- Removable hood over the switches and position indicator of an electric valve actuator; 3,000 a year.
- Datum: indicator axis (x, y) and the hood's lower face (height 0).
- Below it: a gasket, 1.6 mm thick when squeezed, on a housing rim x −46 to 64, y −50 to 40, corners R5, 4 mm wide. M5 threads, 8.5 mm deep, at x −40 and 49, y −44 and 34.
- To clear inside: indicator Ø35, 26 high, its central screw 29; cams and switches x −13 to 41, y −20 to 13, 22 high; capacitor x −12 to 29, y −45 to −22, 5.4 high.
- The whole indicator must be seen from above, through a clear window Ø44 x 2 that the hood carries.
- Height available: 80 mm.
- 220 V inside: touchable metal must be earthed, as the housing is.
- IP65, surroundings to 50 °C. Load: screw clamping only.

This is a deep, thin-walled shell with a window seat and sunken screw seats. At 3,000 a year I die-cast it in A380 rather than mill each one from a block.

- **Height.** The indicator's screw reaches 29 mm. The roof's underside is at 31 and its top at 34.
- **Sides.** Above a 4 mm skirt they lean in by 11 to 20°, so the casting leaves the die easily. Away from the screws they are about 2.5 to 4.3 mm thick.
- **Screws.** Their seats lie in open notches, only 6 mm above the foot. An M5 x 16 with a 1.2 mm spring washer still enters the housing by 16 − 1.2 − 6 − 1.6 = 7.2 mm. The notches' walls keep the screws outside the sealed room.
- **Earth.** The hood is painted, but the screw seats stay bare, so screws and washers connect it to the housing.
- **Window.** A Ø37 hole shows the whole Ø35 indicator. The Ø45.2 recess round it gives the window a 3.5 mm ledge and 0.6 mm all round for silicone.

The part in CadQuery (millimetres):

```python
"""Top cover."""

import math
import cadquery as cq

DRAFT = 1
SLIDE_DRAFT = 2
DECK = ((-46, 64), (-50, 40))
DECK_TAPS = [(x, y) for x in (-40, 49) for y in (-44, 34)]
DECK_TAP_D = 5
FLANGE_T = 6
SKIN = 3
HOOD_TOP, HOOD_H, SKIRT = ((-35, 57), (-44, 34)), 34, 4
WINDOW_D = 44
WINDOW_SINK = 1.5
SIGHT_D = 37


def oblong(us, vs, radius, height=0):
    (u0, u1), (v0, v1) = sorted(us), sorted(vs)
    centre = cq.Location(cq.Vector((u0 + u1) / 2, (v0 + v1) / 2, height))
    return cq.Sketch().rect(u1 - u0, v1 - v0).vertices().fillet(radius).moved(centre)


def core_pin(x, y, top, d, depth, angle=3):
    """A pin that forms a hole, d across at the top and wider toward its foot."""
    slope = math.tan(math.radians(angle))
    return cq.Solid.makeCone(d / 2 + slope * depth, d / 2, depth, cq.Vector(x, y, top - depth))


def inset(extent, by):
    return [(low + by, high - by) for low, high in extent]


def screw_notch(u, v, reach, corner=True):
    """The room round a cover's screw, open to the nearest edge or corner."""
    du, dv = math.copysign(1, u), math.copysign(1, v)
    return oblong((u - du * reach, u + du * (30 if corner else reach)), (v - dv * reach, v + dv * 30), reach - 0.5)


cover = (
    cq.Workplane("XY")
    .placeSketch(
        oblong(*DECK, 5),
        oblong(*inset(DECK, 0.2), 4.8, SKIRT),
        oblong(*HOOD_TOP, 4, HOOD_H),
    )
    .loft(ruled=True)
    .faces(">Z")
    .edges()
    .fillet(2)
)
for x, y in DECK_TAPS:
    notch = (
        cq.Workplane("XY", origin=(0, 0, HOOD_H + 1))
        .placeSketch(screw_notch(x, y, 5.9, x < 0))
        .extrude(FLANGE_T - HOOD_H - 1, taper=DRAFT)
        .faces("<Z")
        .edges()
        .fillet(0.6)
    )
    cover = cover.cut(notch)

room = (
    cq.Workplane("XY")
    .placeSketch(
        oblong(*inset(DECK, 3.5), 3),
        oblong(*inset(HOOD_TOP, 2), 3, HOOD_H - SKIN),
    )
    .loft()
    .faces(">Z")
    .edges()
    .fillet(1)
)
for x, y in DECK_TAPS:
    boss = cq.Workplane("XY").placeSketch(screw_notch(x, y, 5.3 + 2.5)).extrude(HOOD_H, taper=-SLIDE_DRAFT)
    room = room.cut(boss)
cover = cover.cut(room)

window = cq.Workplane("XY", origin=(0, 0, HOOD_H - WINDOW_SINK)).circle((WINDOW_D + 1.2) / 2).extrude(WINDOW_SINK)
cover = cover.cut(window)
cover = cover.cut(cq.Workplane(obj=core_pin(0, 0, HOOD_H - WINDOW_SINK, SIGHT_D, SKIN - WINDOW_SINK)))
for x, y in DECK_TAPS:
    cover = cover.cut(cq.Workplane(obj=core_pin(x, y, FLANGE_T, DECK_TAP_D + 0.6, FLANGE_T)))

result = cover
```
